Design the removable deck panel that lies between the legs of an equipment arch on an unmanned carrier. Take x from the vehicle's middle and y aft from the panel's front seam. It bridges two cross bearers centred at y = 0 and 455 mm, and shares each with the next panel. It also lies on two long bearers centred at x = ±490. All are 35 mm wide and carry a foam gasket, squeezed to 4 mm, that runs on under the seams. An aluminium angle rib of 20 × 40 × 3 mm, 920 mm long and drawn as a piece of its own, is welded under the panel at y = 225. M8 screws stand at x = ±245 and 0 on both seams, and at x = ±490, y = 45, 175, 295 and 395. The last two on each side also hold the base plate of a stretcher latch. The arch's legs begin at x = ±614.8. Their foot plates lie 37 mm below the deck's top surface, and bolt heads on them reach out to x = ±599.2. Stop boxes on the arch begin at x = ±608, 12 mm above the deck. The rear feet of two loaded stretchers stand at x = ±60 and ±434, y = 395, and press with up to 2 kN a stretcher in a jolt. Two foot guides are screwed on with M6 at x = ±396.25, y = 375 and 415. It must shed rain and lift off for service; 100 a year.

The panel has to be lifted by hand, so I use 3 mm 5052 aluminium, which folds without cracking at a 4 mm inside radius. Laser and brake need no tools of its own at 100 a year.

It measures 1,210 × 453 mm, which leaves 2 mm at each seam. Both short edges are folded down 34 mm, to stiffen them and shed water. The fold lies between x = 602 and 605: outboard of the bolt heads by 2.8 mm, inboard of the legs by 9.8 mm, and 3 mm above the foot plates. The panel lifts out between the stop boxes with 3 mm on each side. The front and rear edges stay flat, because they rest on the bearers, where the gasket stops the rain that runs into the seams.

The M8 holes are 12 mm, so that the panel still fits when the welded frame is 2 mm out; large washers cover them, or the latches' base plates at y = 295 and 395. On the seams the holes become half-round notches, and one washer holds both panels. The guides' holes are a normal 6.6 mm, since those pieces are fixed to this panel alone. The stretchers' inner feet stand 60 mm from the middle of the rear bearer, so it takes about 87% of their load. The outer feet stand as close to a long bearer, which shares theirs. The rib stiffens the sheet between the cross bearers.

CAD program (OpenSCAD, mm):

```openscad
/* Arch deck. Here y counts aft from the vehicle's middle axle, so the panel's front seam lies at y = 105; the sheet's underside is z = 0. */

$fn = 96;
eps = 0.01;

SIDES = [1, -1];
CLEAR_6 = 6.6;  // clearance hole
BEARER_X = 490;
CROSS_YS = [-960, -625, 105, 560, 925];
DECK_T = 3;
DECK_R = 4;
DECK_EDGE = 34;
DECK_SEAM = 2;
DECK_WAIST = 605;
DECK_SCREW_YS = [150, 280];
DECK_HOLE = 12;  // the holes leave 2 all round for the weldment
CROSS_SCREW_XS = [-245, 0, 245];  // on a seam, one washer holds both panels
STRETCHER_X = 247;
STRETCHER_Y = 10;
POLE_HALF = 187;
TRESTLE_YS = [-555, -10, 490];
STIRRUP_HALF = 24;
// a latch swings through the outer rear stirrup. Its frame: x inboard from the pivot, y aft
LATCH_Y = STRETCHER_Y + TRESTLE_YS[2];
LATCH_R = BEARER_X - STRETCHER_X - POLE_HALF;
LATCH_SCREW = [0, -100];
GUIDE_HALF = STIRRUP_HALF + 0.75;
GUIDE_Y = 20;
GUIDE_W = 26;
GUIDE_SCREW_X = LATCH_R + GUIDE_HALF + GUIDE_W / 2;
LATCH_SCREW_YS = [LATCH_Y + LATCH_SCREW[1], LATCH_Y];

front = CROSS_YS[2] + DECK_SEAM / 2;
rear = CROSS_YS[3] - DECK_SEAM / 2;

// Round holes through the sheet
module holes(d, points) {
    for (p = points)
        translate([p[0], p[1], -eps])
            cylinder(d = d, h = DECK_T + 2 * eps);
}

// A block with rounded top corners, centred on x = 0
module rounded_top(half_width, r, bottom) {
    hull() {
        for (s = SIDES)
            translate([s * (half_width - r), -DECK_R])
                circle(r);
        translate([-half_width, bottom])
            square([2 * half_width, 1]);
    }
}

// The folded sheet, seen along y
module section() {
    difference() {
        rounded_top(DECK_WAIST, DECK_R + DECK_T, DECK_T - DECK_EDGE);
        rounded_top(DECK_WAIST - DECK_T, DECK_R, DECK_T - DECK_EDGE - 1);
    }
}

module deck_panel() {
    difference() {
        translate([0, rear, 0])
            rotate([90, 0, 0])
                linear_extrude(rear - front)
                    section();

        // bearers and latches
        holes(DECK_HOLE, [for (s = SIDES, y = concat(DECK_SCREW_YS, LATCH_SCREW_YS)) [s * BEARER_X, y]]);
        // seams
        holes(DECK_HOLE, [for (y = [CROSS_YS[2], CROSS_YS[3]], x = CROSS_SCREW_XS) [x, y]]);
        // latch guides
        holes(CLEAR_6, [for (s = SIDES, j = SIDES) [s * (BEARER_X - GUIDE_SCREW_X), LATCH_Y + j * GUIDE_Y]]);
    }
}

deck_panel();
```
